Two gear motors move the head of an outdoor dinosaur figure, and each needs this part to turn shaft rotation into the push and pull of a rod. The shaft is 25 mm in diameter and keyed for 50 mm from its shoulder, with an 8 mm key standing 3 mm proud and an M8 thread in its end. The rod's ball is 16 mm wide with a 12 mm bore, sits on a 6 mm spacer and takes an M12 screw. Its centre runs 30 mm from the shoulder, toward the shaft's end. The harder-worked rod swings a 235 mm lever through 35 degrees, and at both ends of travel the 12 mm rod lies square to the lever's middle position. Torque is 125 N m lasting and 350 N m stalled. Make 40 a year.

Half the swing is 17.5 degrees, so the lever's end moves 235 x sin 17.5 = 71 mm each way. An 80 mm crank covers that. At one end it runs out of travel near 20 degrees, which protects the head; at the other the rod meets the hub first.

Half the ball's width and the spacer leave 16 mm from the shoulder for the arm. A hub only that long would fail: 350 N m at 12.5 mm radius is 28 kN on the key, or 583 MPa over 16 x 3 mm. So the hub runs on to the full 50 mm, and the pressure falls to about 190 MPa. A set screw over the key stops it working loose.

At the ends of travel the rod passes 37 mm from the shaft's axis. The 24 mm hub radius leaves it 7 mm. Where the rod crosses the hub, that gap is used up near 18.5 degrees, one degree past the travel, and a stalled motor would then bend the rod. So the drive's limits must stop the crank within 3 degrees of its own turn past that end.

The arm tapers to a 14 mm radius round the M12 thread. Stalled at the end of travel, the rod's force is 350 N m / 37 mm = 9.5 kN, of which 8.4 kN runs along the arm, 22 mm off its middle. Beside the hub that adds 102 MPa of sideways bending and 12 MPa of direct stress to the 52 MPa of bending in the arm's plane. The sum there is about 166 MPa. The sideways bending stays the same along the arm, which is weakest across the M12 thread. Over the 16 x 16 mm of steel left there it comes to 270 MPa at most, and the direct stress to 33 MPa, 303 MPa together. Plain C45 yields at little more than 300 MPa, which leaves no margin. So the crank must be milled from quenched and tempered C45, which yields at about 370 MPa in this thickness, and is then zinc plated.

CAD program (CadQuery, mm):

```python
"""Long crank. z = 0 is the arm's face toward the rod; the shaft's shoulder is at z = 16, and the shaft's end points to -z."""

import math
import cadquery as cq

LEAD_IN = 0.5
CRANK_END, KEY_SCREW = 14, 8
shaft, seat, arm, key = 25, 50, 16, 8
hub, pin = 24, 80  # hub radius, pin; the hub is as long as the shaft's seat
key_top = shaft / 2 + 3  # DIN 6885

# The straight edges of the outline touch both end circles
normal = math.acos((hub - CRANK_END) / pin)
c, s = math.cos(normal), math.sin(normal)

body = (
    cq.Workplane("XY")
    .moveTo(hub * c, -hub * s)
    .lineTo(pin + CRANK_END * c, -CRANK_END * s)
    .threePointArc((pin + CRANK_END, 0), (pin + CRANK_END * c, CRANK_END * s))
    .lineTo(hub * c, hub * s)
    .threePointArc((-hub, 0), (hub * c, -hub * s))
    .close()
    .extrude(arm)
    .union(cq.Workplane("XY").circle(hub).extrude(arm - seat))
)

# A long hub has a set screw over its key.
key_screw_hole = (
    cq.Workplane("YZ", origin=(hub, 0, (arm - seat) / 2))
    .circle(KEY_SCREW / 2)
    .extrude(-(hub - shaft / 2 + 1))
)
body = body.cut(key_screw_hole)

body = body.faces(">Z").workplane(origin=(0, 0, arm)).hole(shaft)
body = body.faces(">Z").edges(cq.selectors.RadiusNthSelector(0)).chamfer(LEAD_IN)

keyway = cq.Workplane("XY", origin=(0, 0, arm - seat)).box(
    key_top + 0.3, key, seat, centered=(False, True, False)
)
body = body.cut(keyway)

result = body.faces(">Z").workplane(origin=(pin, 0, arm)).hole(12)
```
